Design the slide that carries a core drill's spindle up and down. One a year.

Datum: drill axis at the lower bearing's underside; x ahead, y left, z up. Two bearings, 15 x 32 x 9 mm, end at z = 0 and z = 70. The motor's mount, 64 mm across, stands on z = 70 with four M5 screws on a 52 mm circle.

Four rail blocks face it at x = 52, centred at y = ±50, z = 20 and 90. Each has M4 threads, 5 mm deep, on a 26 mm square. The feed nut hangs at (58, 112): body 36 mm, flange 58 mm on z = 70, four M6 on a 47 mm circle. A cable chain's end bolts to a face at x = -71, with M4 at y = ±16, z = 56.

Thrust is 500 N upwards and torque 22 N m. There is dust about.

Bearings, rails and feed nut must stay true to each other, so all their seats are cut in one 6061 block, milled in two set-ups.

The body is 70 mm thick, which sets the bearings 61 mm apart between centres. Each has a 32 mm seat 9 mm deep, against a shoulder with a 28 mm bore. The back plate rises to 110 mm to reach the upper blocks' screws. It is 15.5 mm thick, so an M4 x 20 screw enters the 5 mm threads by 4.5 mm.

The feed nut pulls 112 mm to the side: 500 x 0.112 = 56 N m. Blocks 70 mm apart turn that into 800 N, or 400 N per block on two rails. That load lies along y. The nut also pulls 58 mm ahead: 500 x 0.058 = 29 N m, or 207 N per block along x. The torque of 22 N m, on rails 100 mm apart, adds 110 N per block along x. The worst block so bears 400 N along y and 317 N along x, 510 N in all.

A lobe of 30 mm radius carries the nut in a 36.1 mm bore. A nose 50 mm wide reaches the chain's end, and a 28 mm hole lightens it. Hollows of 10.5 mm radius join the lobes to the back.

The model, in FreeCAD:

```python
"""Carriage. Its back rises over the body, to take the upper blocks; its nose carries the end of the moving chain."""

import math
import FreeCAD as App
import Part
from FreeCAD import Vector

PITCH = {3: 0.5, 4: 0.7, 5: 0.8, 6: 1, 8: 1.25, 10: 1.5, 12: 1.75, 16: 2, 25: 1.5}
TAP_DRILL = {3: 2.5, 4: 3.3, 5: 4.2, 6: 5, 8: 6.8, 10: 8.5, 12: 10.2, 16: 14, 25: 23.5}
CLEARANCE = {3: 3.4, 4: 4.5, 5: 5.5, 6: 6.6, 8: 9, 10: 11, 12: 13, 16: 17}
CAP_HEAD = {3: 5.5, 4: 7, 5: 8.5, 6: 10, 8: 13, 10: 16, 12: 18}  # ISO 4762
EDGE = 0.5  # lead-in on turned edges
PRESS = 0.01  # for a pressed bearing ring: off the bore, or on the journal
TUBE = 30
RING_X = 170
TOWER = 50
TOWER_X = TUBE / 2 + TOWER / 2 - RING_X
CHAIN_W = 28
CHAIN_END, CHAIN_END_SCREWS = (44, 28, 3), 32  # flange of the end links of the moving chain, which hangs in a loop between tower and carriage
STROKE = 1010
COLUMN_X = 80
RAIL_Y = 50
GUIDE = (34, 61)
GUIDE_H = 28
GUIDE_HOLES = 26
GUIDE_Z = (895, 965)
CARRIAGE_Z, CARRIAGE_T, CARRIAGE_BACK, CARRIAGE_BACK_H = 875, 70, 15.5, 110
CARRIAGE_FACE = COLUMN_X - GUIDE_H
LOOP_X = TOWER_X + TOWER / 2 + CHAIN_END[2] + CHAIN_W / 2  # the plane of the moving chain
CARRIAGE_NOSE = LOOP_X + CHAIN_W / 2 + CHAIN_END[2]
FEED_AT = (58, 112)
FEED_NUT_D = 36
FEED_NUT_CIRCLE = 47
FEED_NUT_FLANGE = (58, 10)
DRILL_BEARING = (15, 32, 9)
SHOULDER_BORE = 28
MOUNT_D = 64
MOUNT_CIRCLE = 52
UP = Vector(0, 0, 1)
DOWN = Vector(0, 0, -1)
ASTERN = Vector(-1, 0, 0)


def polar(radius, degrees):
    return radius * math.cos(math.radians(degrees)), radius * math.sin(math.radians(degrees))


def bolt_circle(d, count, first=0):
    return [polar(d / 2, first + 360 * k / count) for k in range(count)]


def corners_of(width, height):
    """The corners of a centred rectangle; two points if one of its sides is 0."""
    return list(dict.fromkeys((x * width / 2, y * height / 2) for x in (-1, 1) for y in (-1, 1)))


def belt(circles):
    """The face inside a line drawn anticlockwise round circles (x, y, radius); a negative radius is a hollow."""
    following = circles[1:] + circles[:1]
    runs = []
    for (x0, y0, r0), (x1, y1, r1) in zip(circles, following):
        out = math.atan2(y1 - y0, x1 - x0) - math.acos((r0 - r1) / math.hypot(x1 - x0, y1 - y0))
        a, b = [Vector(x + r * math.cos(out), y + r * math.sin(out), 0) for x, y, r in ((x0, y0, r0), (x1, y1, r1))]
        runs.append((out, a, b))
    edges = []
    for (x, y, r), (before, a, b), (after, c, _) in zip(following, runs, runs[1:] + runs[:1]):
        edges.append(Part.LineSegment(a, b).toShape())
        if (c - b).Length > 1e-6:
            turn = (after - before) % (2 * math.pi) if r > 0 else -((before - after) % (2 * math.pi))
            middle = before + turn / 2
            edges.append(Part.Arc(b, Vector(x + r * math.cos(middle), y + r * math.sin(middle), 0), c).toShape())
    return Part.Face(Part.Wire(edges))


def bore(point, way, d, depth):
    """A hole from that point; way is the side from which it is drilled."""
    return [Part.makeCylinder(d / 2, depth, point - way * depth, way)]


def fitted_bore(point, way, d, depth):
    """A seat with a lead-in at its mouth."""
    return bore(point, way, d, depth) + [Part.makeCone(d / 2, d / 2 + EDGE, EDGE, point - way * EDGE, way)]


def tapped(point, way, size, depth):
    """A blind thread, drilled three pitches deeper."""
    return bore(point, way, size, depth) + bore(point, way, TAP_DRILL[size], depth + math.ceil(3 * PITCH[size]))


def at_height(points, z):
    return [Vector(x, y, z) for x, y in points]


def rectangle(x0, y0, x1, y1, radius):
    return belt([(x0 + radius, y0 + radius, radius), (x1 - radius, y0 + radius, radius),
                 (x1 - radius, y1 - radius, radius), (x0 + radius, y1 - radius, radius)])


CHAIN_END_POINTS = corners_of(CHAIN_END_SCREWS, 0)
LOOP_Z = [CARRIAGE_Z + CARRIAGE_T - CHAIN_END[1] / 2 - drop for drop in (STROKE / 2, 0)]  # end links of the moving chain: the one on the tower stands at half stroke
MOUNT_POINTS = bolt_circle(MOUNT_CIRCLE, 4, 45)
FEED_NUT_POINTS = bolt_circle(FEED_NUT_CIRCLE, 4, 45)
GUIDE_POINTS = corners_of(GUIDE_HOLES, GUIDE_HOLES)


def about_feed(points):
    return [(FEED_AT[0] + x, FEED_AT[1] + y) for x, y in points]


back, side, hollow, boss, nut = CARRIAGE_FACE - CARRIAGE_BACK, RAIL_Y + GUIDE[0] / 2 + 3, 10.5, MOUNT_D / 2 - EDGE, FEED_NUT_FLANGE[0] / 2 + 1
(seat, width), waist, nose = DRILL_BEARING[1:], RAIL_Y - GUIDE_HOLES / 2 - CAP_HEAD[4] / 2 - 0.3, CHAIN_END[0] / 2 + 3

body = belt([(back + 2, 2 - side, 2), (CARRIAGE_FACE - 2, 2 - side, 2), (CARRIAGE_FACE + hollow, side + 1, -hollow), (*FEED_AT, nut), (back - hollow, 85, -hollow),
             (back - hollow, waist, -hollow), (0, 0, boss), (CARRIAGE_NOSE + 3, nose - 3, 3), (CARRIAGE_NOSE + 3, 3 - nose, 3), (0, 0, boss),
             (back - hollow, -waist, -hollow)]).extrude(UP * CARRIAGE_T)
part = body.fuse(rectangle(back, -side, CARRIAGE_FACE, side, 2).extrude(UP * CARRIAGE_BACK_H)).removeSplitter()

top = Vector(0, 0, CARRIAGE_T)
holes = fitted_bore(top, UP, seat - PRESS, width)
holes += bore(top, UP, SHOULDER_BORE, CARRIAGE_T)
holes += fitted_bore(Vector(0, 0, 0), DOWN, seat - PRESS, width)
holes += fitted_bore(Vector(*FEED_AT, CARRIAGE_T), UP, FEED_NUT_D + 0.1, CARRIAGE_T)
for point in at_height(MOUNT_POINTS, CARRIAGE_T):
    holes += tapped(point, UP, 5, 14)
for point in at_height(about_feed(FEED_NUT_POINTS), CARRIAGE_T):
    holes += tapped(point, UP, 6, 14)
holes += bore(Vector(-42, 0, CARRIAGE_T), UP, 28, CARRIAGE_T)  # lightens the nose
for y, _ in CHAIN_END_POINTS:
    holes += tapped(Vector(CARRIAGE_NOSE, y, LOOP_Z[1] - CARRIAGE_Z), ASTERN, 4, 10)
for y in (-RAIL_Y, RAIL_Y):
    for z in GUIDE_Z:
        for dy, dz in GUIDE_POINTS:
            holes += bore(Vector(back, y + dy, z + dz - CARRIAGE_Z), ASTERN, CLEARANCE[4], CARRIAGE_BACK)

for hole in holes:
    part = part.cut(hole)

result = part.removeSplitter()
Part.show(result)
```
